Each gauge has two limit contacts, each closed by a light arm that swings on the pointer's axis: 40,000 arms a year. Take that axis and the arm's mid-plane as datum, with x along the arm. The arm sits on a 2 mm staff journal. A 2.4 mm pin at x = 12.3, y = 0 holds it off by pushing on its edge. At x = 23.5, 2.1 mm in front of the mid-plane, it carries a silver rivet with a 1 mm shank and a head 0.5 mm tall, whose face must lie at y = -2.6. A 2 mm magnet at x = 20, at the same height, should pull the closed arm with a few millinewtons. The spring gives only 0.01 to 0.04 N mm, so the arm must balance; behind the axis there is room to 10.4 mm radius. The two arms close in opposite directions.

If the arm is steel, the magnet can pull on it directly and no separate armature is needed. It is stamped from 0.3 mm DC01, thin because the spring is so weak, and nickel plated.

The strip's edge runs at y = 1.2, the radius of the pin, so arm and pin share one angle. Farther out it crosses to the other side and ends in a flag bent up at a right angle, 6.5 mm long. The flag holds the rivet in a 1.1 mm hole at x = 23.5 and faces the magnet at x = 20. Its surface lies at y = -2.1, which puts the 0.5 mm head's face at -2.6. The inside bend radius is one thickness.

A 90° fan of 9 mm radius behind the axis gives counterweight and a seat for more, 1.4 mm inside the room. More is needed: with its rivet the arm is about 3.0 g mm heavy in front of the axis, and the fan makes up only 0.8. The other 2.2 g mm, or 0.02 N mm, would overpower the spring at its weakest. A second 90° fan, of 0.8 mm brass with radii of 3.2 and 9 mm, gives 2.2 g mm and must be soldered to the seat. Turned over, the same stamping closes the other way, so one die makes both.

The model, in OpenSCAD:

```openscad
// Contact arm.

$fn = 96;

PEG_D = 2.4;
ARM_T = 0.3;
CONTACT_R = 23.5;
CONTACT_Y = 2.6;
CONTACT_LIFT = 2.1;
CONTACT_H = 0.5;
MAGNET_R = 20;
FAN_R = 9;  // counterweight
FAN_ANGLE = 90;

edge = PEG_D / 2;
flag = CONTACT_H + ARM_T / 2 - CONTACT_Y;
near = MAGNET_R - 1.3;
far = CONTACT_R + 1.7;

function arc(c, r, from, to, steps = 24) =
    [for (i = [0:steps]) let (a = from + (to - from) * i / steps) c + r * [cos(a), sin(a)]];

// An L-shaped strip from the origin to x, then up to y, bent with an inside radius of one thickness.
module bent(x, y, t, width) {
    r = 1.5 * t;
    c = [x + r, r];
    linear_extrude(width)
        polygon(concat(
            [[0, -t / 2]],
            arc(c, r + t / 2, 270, 180),
            [[x - t / 2, y], [x + t / 2, y]],
            arc(c, r - t / 2, 180, 270),
            [[0, t / 2]]
        ));
}

module fan() {
    intersection() {
        circle(FAN_R);
        polygon([
            [0, 0],
            for (side = [-1, 1])
                2 * FAN_R * [-cos(FAN_ANGLE / 2), -sin(side * FAN_ANGLE / 2)]
        ]);
    }
}

module outline() {
    difference() {
        union() {
            circle(2.8);
            polygon([
                [0, edge], [14.5, edge], [near, -1], [far, -1],
                [far, 0.4], [near + 0.5, 0.4], [15, edge + 1.4], [0, edge + 1.4]
            ]);
            fan();
        }
        circle(1.03);
    }
}

difference() {
    union() {
        linear_extrude(ARM_T, center = true) outline();
        translate([near, 0, 0])
            rotate([90, 0, 90])
                bent(flag, CONTACT_LIFT + 1.5, ARM_T, far - near);
    }
    translate([CONTACT_R, flag, CONTACT_LIFT])
        rotate([90, 0, 0])
            cylinder(r = 0.55, h = 1, center = true);
}
```
